Children and parents turn the volume of a bedside clock with this part, at up to 15 mN m. It fits a 6 mm encoder shaft, 4.5 mm across a flat that is 7 mm long. The shaft ends inside the housing: the wall's outer face lies 2.8 mm beyond the shaft's end, leans 1.7° and has a 10 mm hole round the axis. The part goes on once the housing is closed, from outside, with less than the encoder's 100 N. It has to hide two screw seats of 5.6 mm and six 4 mm vents, all centred 11 mm from the axis, and still let the warm air out. A child may pull it off, so it must not fit the 31.7 mm small-parts cylinder. Volume: 30,000 a year.

Safety sets the diameter: 33 mm cannot enter a 31.7 mm cylinder, and it covers the screws and vents as well. The 24 flutes for grip stop short of the rim, which keeps its full 33 mm.

A hub reaches through the wall's hole with about 0.6 mm to spare all round and takes the shaft's 7 mm flat, which carries the torque. A tight bore would risk splitting the hub or overloading the encoder. So the bore is 0.1 mm loose all round at its mouth, and four ribs, 0.4 mm wide and 3.5 mm long, stand 0.15 mm into the shaft's place and are crushed as the knob goes on. The pressing force is to be tested.

The shaft meets a step in the bore, which leaves the rim at least 1.2 mm off the wall. That gap is π x 33 x 1.2 = 124 mm², more than the vents' 75. ABS, injection moulded and parted at the rim, keeps the gate facing the wall.

The part in CadQuery (millimetres):

```python
"""Volume knob. A fluted dial whose hub reaches through the wall and is pressed onto the flatted shaft over four crush ribs.
The origin is on the axis at the hub's open end; z runs outward, and the shaft ends at z = 7."""

import math

import cadquery as cq

WALL = 2
ROOT = 0.5  # radius where a boss meets its wall
KNOB_H = 17.5
KNOB_SKIRT = 6
KNOB_FLUTES = 24
KNOB = 33  # too large for the small-parts cylinder of 31.7, should a child pull it off
CRUSH_RIB, CRUSH_L, CRUSH = 0.4, 3.5, 0.15  # ribs in the hub, slim so that they give before its wall: width, length, and how far each stands into the shaft
SHAFT = 6
SHAFT_FLAT = 4.5
SHAFT_FLAT_L = 7


def shaft_section(grow, z=0):
    """The 6 mm D shaft, grown all round."""
    radius = SHAFT / 2 + grow
    flat = SHAFT_FLAT - SHAFT / 2 + grow
    half = math.sqrt(radius**2 - flat**2)
    return (
        cq.Workplane("XY", origin=(0, 0, z))
        .moveTo(-half, flat)
        .threePointArc((0, -radius), (half, flat))
        .close()
    )


rim, ceiling, play, bore = KNOB_H - KNOB_SKIRT, KNOB_H - WALL, 0.1, KNOB / 2 - 1.8
rib = CRUSH_RIB / 2 - CRUSH

knob = cq.Workplane(obj=cq.Solid.makeCone(KNOB / 2, KNOB / 2 - 0.1, KNOB_SKIRT, cq.Vector(0, 0, rim)))
knob = knob.faces(">Z").edges().fillet(1.5)

flute = cq.Solid.makeCone(1.5, 1.65, KNOB_SKIRT)
knob = knob.cut(
    cq.Workplane("XY", origin=(0, 0, rim + 1.2))
    .polarArray(KNOB / 2 + 1, 0, 360, KNOB_FLUTES)
    .eachpoint(lambda loc: flute.moved(loc), True)
)
knob = knob.cut(
    cq.Workplane(obj=cq.Solid.makeCone(bore, bore - 0.1, ceiling - rim, cq.Vector(0, 0, rim)))
)

knob = knob.union(shaft_section(1.3).extrude(ceiling, taper=-0.52))
knob = (
    knob.faces(cq.selectors.BoxSelector((-1, -1, ceiling - 0.1), (1, 1, ceiling + 0.1)))
    .edges()
    .fillet(ROOT)
)

knob = knob.cut(shaft_section(play).extrude(SHAFT_FLAT_L, taper=0.52))
knob = knob.newObject(knob.faces("<Z").val().innerWires()[0].Edges()).chamfer(0.4)

crush_rib = cq.Solid.makeCone(CRUSH_RIB / 2 - 0.06, CRUSH_RIB / 2, CRUSH_L)
rib_plane = cq.Workplane("XY", origin=(0, 0, SHAFT_FLAT_L - CRUSH_L))
knob = knob.union(
    rib_plane.polarArray(SHAFT / 2 + rib, 225, 90, 2).eachpoint(lambda loc: crush_rib.moved(loc), True)
)
knob = knob.union(
    rib_plane.pushPoints([(x, SHAFT_FLAT - SHAFT / 2 + rib) for x in (-1.5, 1.5)])
    .eachpoint(lambda loc: crush_rib.moved(loc), True)
)

knob = knob.cut(shaft_section(-0.25, SHAFT_FLAT_L).extrude(ceiling - SHAFT_FLAT_L, taper=0.52))  # coring above the step that the shaft stops on

result = knob
```
